In each electrolyzer cell, water has to spread under a porous titanium sheet, 1 mm thick, and carry off oxygen. Two equal screens, one on the other, make the room for it.

- Together they are 1.2 mm high, within ±0.03 mm each.
- They lie in a frame with a window 551.5 mm square, corner radius 2.
- Water enters at one end of the window and leaves at the other (±y), through 86 channels, each 2 mm wide. They lie at 6 mm pitch, at x ±(5.5 to 95.5), ±(106.5 to 196.5) and ±(207.5 to 267.5) from the middle.
- The frame has a pocket 3.5 mm wide and 4.5 long at the middle of each of these two ends.
- The porous sheet is pressed down with 5.9 MPa at the proof test.
- 2,450 A passes up through the screens, in oxygen and pure water at 80 °C.
- It mustn't be possible to lay them crosswise unnoticed.
- Quantity: 3,000 a year.

Oxygen at this potential rules out stainless steel, so the screen is grade 2 titanium sheet, 0.6 mm thick. Its slots are punched and the sheet is then levelled.

Each of the 86 channels feeds a line of slots 2.8 mm wide. Over that width the porous sheet bends to 5.9 × 2.8² / (2 × 1²) = 23 MPa, and the 3.2 mm strands between the slots carry it and the current.

Something has to tie the strands together without damming the water. Four bridges, each 4 mm wide, cross the screen at 175 mm pitch, placed off centre. With the second screen turned end for end, no bridge lies over another, and the water passes over one and under the next.

One tongue, 2.5 × 3 mm, sits in the frame's pocket. Laid crosswise, it holds the frame up, which is seen at once. The corners are cut by 1.5 mm to clear the window's radius.

CAD program (CadQuery, mm):

```python
"""Anode flow screen. Two are spot-welded into a pack for each cell, the upper turned end for end, so that the water weaves over and under their bridges.
The pack goes in either way up and either end first; laid crosswise, it holds the frame up by its tongues."""

import cadquery as cq

SCREEN_T = 0.6
ACTIVE_W = 547  # 3,000 cm2: the opening in the membrane's border
WINDOW_PLAY = 0.5
ANODE_WINDOW = 551.5  # one straight wall round screens and porous layer, under the membrane's border
SCREEN_W = ANODE_WINDOW - WINDOW_PLAY
SCREEN_SLOTS, SCREEN_SLOT_W, SCREEN_PITCH = 16, 2.8, 6  # a bank of slots for each water manifold
SCREEN_BRIDGES, SCREEN_BRIDGE_W, SCREEN_BRIDGE_PITCH = 4, 4, 175
SCREEN_SLOT_L = SCREEN_BRIDGE_PITCH - SCREEN_BRIDGE_W
SCREEN_CORNER = 1.5  # clears the window's round corners
TONGUE_W = 2.5
TONGUE_L = 3
WATER_SLOTS = 6
WATER_SLOT_PITCH = 101


def row(count, pitch, about=(0,)):
    """Evenly spaced places about each of the given middles."""
    return [middle + (i - (count - 1) / 2) * pitch for middle in about for i in range(count)]


WATER_SLOT_X = row(WATER_SLOTS, WATER_SLOT_PITCH)
SCREEN_SLOT_X = [x for x in row(SCREEN_SLOTS, SCREEN_PITCH, WATER_SLOT_X) if abs(x) < ACTIVE_W / 2 - SCREEN_SLOT_W]
SCREEN_SLOT_Y = [(i + 1) * SCREEN_BRIDGE_PITCH - (SCREEN_W + SCREEN_SLOT_L) / 2 for i in range(SCREEN_BRIDGES)]  # the last slots are open-ended

screen = (
    cq.Workplane("XY")
    .rect(SCREEN_W, SCREEN_W)
    .extrude(SCREEN_T)
    .edges("|Z")
    .chamfer(SCREEN_CORNER)
    .moveTo(0, -(SCREEN_W + TONGUE_L) / 2)
    .rect(TONGUE_W, TONGUE_L)
    .extrude(SCREEN_T)
    .pushPoints([(x, y) for x in SCREEN_SLOT_X for y in SCREEN_SLOT_Y])
    .rect(SCREEN_SLOT_W, SCREEN_SLOT_L)
    .cutBlind(SCREEN_T)
)

result = screen
```
